A robot's waist motor drives a hollow reducer through one pair of gears. Design the large gear, which sits on the reducer's input and lets a cable tube pass through its middle.

- Ratio 5:1 to a hardened pinion with 32 teeth, module 2.5, 30 mm wide, at a centre distance of 240 mm. Its teeth begin 6 mm below the face of the reducer's input.
- The reducer's input ends in a disc 170 mm across and 28 mm thick, with six M8 threads in its face on a 152 mm circle.
- The fixed cable tube is 99.9 mm across.
- The gear's other end is steadied by a ball bearing, 120 × 150 × 16 mm, whose near face lies 32 mm above the face of the reducer's input. The housing's roof is at that height too.
- The housing is 432 mm across inside, and oil-filled.
- Peak torque at the waist is 9.5 kN m behind the reducer's ratio of 37; the gear turns at up to 800 rpm.
- 150 a year.

A 5:1 ratio on 32 teeth gives 160 teeth: 400 mm pitch diameter and 405 mm over the tips, which leaves 13.5 mm to the housing. The peak is 9,500 / 37 = 257 N m, or 1.3 kN at the teeth. Over a 26 mm face that bends them with only some 45 MPa.

So 42CrMo4 without hardening will do, and the pinion, which turns five times as often, is the hard one. I turn the blank from a ring, drill it and hob the teeth. The teeth are 4 mm narrower than the pinion's, so small errors in height don't matter.

A 170 mm recess, 4 mm deep, centres the gear on the reducer, and six 9 mm holes take its screws. Above the teeth, a 130 mm shoulder meets the bearing's inner ring, and a 120 mm neck carries it. The 104 mm bore clears the cable tube by 2 mm all round.

The model, in CadQuery:

```python
"""Waist gear, about its axis, Z up. The face of the reducer's input lies at z = 354."""

import math
import cadquery as cq

CLEAR = {3: 3.4, 4: 4.5, 5: 5.5, 6: 6.6, 8: 9, 10: 11, 12: 13.5, 16: 17.5, 20: 22, 24: 26}
SNUG = 0.03
LEAD_IN, FLANK = 0.8, math.radians(20)


class Gear:
    """Involute teeth of 20 degrees."""

    def __init__(self, module, teeth, backlash=0.15):
        self.module = module
        self.teeth = teeth
        self.backlash = backlash

    @property
    def pitch(self):
        return math.pi * self.module

    @property
    def r(self):
        return self.module * self.teeth / 2

    @property
    def tip(self):
        return 2 * (self.r + self.module)


def polar(r, angle):
    return r * math.cos(math.radians(angle)), r * math.sin(math.radians(angle))


def involute(workplane, gear):
    """A gear's outline, with a tooth on +X."""
    base, root, tip = gear.r * math.cos(FLANK), gear.r - 1.25 * gear.module, gear.tip / 2 + 0.2
    step = 360 / gear.teeth

    def roll(r):
        return math.sqrt(max(r * r / base ** 2 - 1, 0))

    def half(r):
        return math.degrees((gear.pitch / 2 - gear.backlash) / (2 * gear.r) + roll(gear.r) - FLANK - roll(r) + math.atan(roll(r)))

    def on(r, way, k):
        return polar(r, k * step + way * half(r))

    middle = (root + tip) / 2
    outline = workplane.moveTo(*on(root, -1, 0))
    for k in range(gear.teeth):
        outline = (
            outline
            .threePointArc(on(middle, -1, k), on(tip, -1, k))
            .lineTo(*on(tip, 1, k))
            .threePointArc(on(middle, 1, k), on(root, 1, k))
            .lineTo(*on(root, -1, k + 1))
        )
    return outline.close()


GEAR_BEARING = (120, 150, 16)  # ball bearing 61824
FLOOR_UNDER = 386
WAIST_GEAR = Gear(2.5, 160)
GEAR_TEETH_Z = (350, 376)

bottom, shoulder = GEAR_TEETH_Z
top = FLOOR_UNDER + 15
rim, collar, journal = WAIST_GEAR.tip / 2, 130 / 2, (GEAR_BEARING[0] + SNUG) / 2
recess, recess_end, bore = 170 / 2, 354, 104 / 2

# The turned blank, its outer edges chamfered
blank = (
    cq.Workplane("XZ")
    .polyline([
        (rim - LEAD_IN, bottom), (rim, bottom + LEAD_IN),
        (rim, shoulder - LEAD_IN), (rim - LEAD_IN, shoulder),
        (collar, shoulder),
        (collar, FLOOR_UNDER - LEAD_IN), (collar - LEAD_IN, FLOOR_UNDER),
        (journal, FLOOR_UNDER),
        (journal, top - LEAD_IN), (journal - LEAD_IN, top),
        (bore + LEAD_IN, top), (bore, top - LEAD_IN),
        (bore, recess_end + LEAD_IN), (bore + LEAD_IN, recess_end),
        (recess, recess_end),
        (recess, bottom + LEAD_IN), (recess + LEAD_IN, bottom),
    ])
    .close()
    .revolve(360, (0, 0, 0), (0, 1, 0))
)

# The room round the teeth
gaps = involute(
    cq.Workplane("XY", origin=(0, 0, bottom)).circle(WAIST_GEAR.tip / 2 + 5),
    WAIST_GEAR,
).extrude(shoulder - bottom)

holes = (
    cq.Workplane("XY", origin=(0, 0, shoulder))
    .polarArray(152 / 2, 0, 360, 6)
    .circle(CLEAR[8] / 2)
    .extrude(-22)
)

result = blank.cut(gaps).cut(holes)
```
